The speed of a clockwork toy is held by an anchor that rocks on a wheel; design the wheel. At about 690 rpm it should rock the anchor some 90 times a second.

Datum is the wheel's axis. The anchor pivots 16.65 mm away. Its two pallets have round ends of 0.6 radius, whose centres lie 8 from the axis and 56.25° either side of the line to the pivot when the anchor is in the middle. It can swing 5.5° each way, which moves each pallet about 1.3. One must be driven out while the other drops in.

The wheel slides by hand on a 6.4 shaft with two flats 4.9 apart, 2.5 long, and turns with it. It should work either way up and turning either way, and must not jam when the grease is gone. Torque is 17.5 N mm at most. We make 20 a year.

At 690 rpm the wheel makes 11.5 turns a second, so 90 beats call for eight teeth. That also suits the anchor: its pallets are 112.5° apart, two and a half teeth of 45°, so one meets a tip while the other meets a gap.

The teeth form a symmetrical star, so it works either way up and in both directions. Tips are at 8 mm radius and roots at 6, which gives the pallets the depth of their swing. Each flank falls 2 mm over about 2.6 mm of arc. That shallow slope pushes the pallet out instead of locking it; I estimate that it works up to a friction of 0.7, still to be tested. The tips keep a land 3° wide, so they are not knife edges.

It is printed flat in solid PLA, 2.5 thick. The bore follows the shaft's flats with 0.2 of play, and 2.7 mm remains between bore and roots, or 2.4 at the faces, where the bore's mouths are chamfered.

The model, in build123d:

```python
"""Escape wheel."""

import math
from build123d import *

SLIP = 0.2  # pushed on by hand
EASE = 0.3  # lead-in chamfer at the mouth of a bore
GEAR_T = 2.5
ESCAPE_SLEEVE = (6.4, 4.9)
STAR_TEETH = 8
STAR_TIP_R = 8
STAR_ROOT_R = 6
STAR_LAND = 3  # degrees


def polar(radius, angle, origin=(0, 0)):
    return (origin[0] + radius * math.cos(math.radians(angle)), origin[1] + radius * math.sin(math.radians(angle)))


def upward(face):
    return face if face.normal_at().Z > 0 else -face


def flatted(diameter, flat, both=False, play=0):
    """A round with a flat toward -Y, or with two, as a shaft's section or, with play, a hub's bore."""
    with BuildSketch(mode=Mode.PRIVATE) as section:
        Circle((diameter + play) / 2)
        with Locations((0, -flat - play / 2)):
            Rectangle(2 * diameter, 2 * flat + play if both else 2 * diameter, align=(Align.CENTER, Align.MIN), mode=Mode.INTERSECT)
    return section.sketch


def outline(*points):
    return upward(Face(Wire.make_polygon(points)))


def mouths(piece, *ends):
    """Edges of the bores in a piece's lowest (0) and highest (-1) faces."""
    levels = piece.faces().filter_by(Plane.XY).group_by(Axis.Z)
    return [edge for end in ends or (0, -1) for face in levels[end] for wire in face.inner_wires() for edge in wire.edges()]


step = 360 / STAR_TEETH
tooth = ((STAR_TIP_R, -STAR_LAND / 2), (STAR_TIP_R, STAR_LAND / 2), (STAR_ROOT_R, step / 2))
with BuildPart() as wheel:
    with BuildSketch():
        add(outline(*[polar(r, k * step + a) for k in range(STAR_TEETH) for r, a in tooth]))
        add(flatted(ESCAPE_SLEEVE[0], ESCAPE_SLEEVE[1] / 2, both=True, play=SLIP), mode=Mode.SUBTRACT)
    extrude(amount=GEAR_T)
    chamfer(mouths(wheel), EASE)

result = wheel.part
```
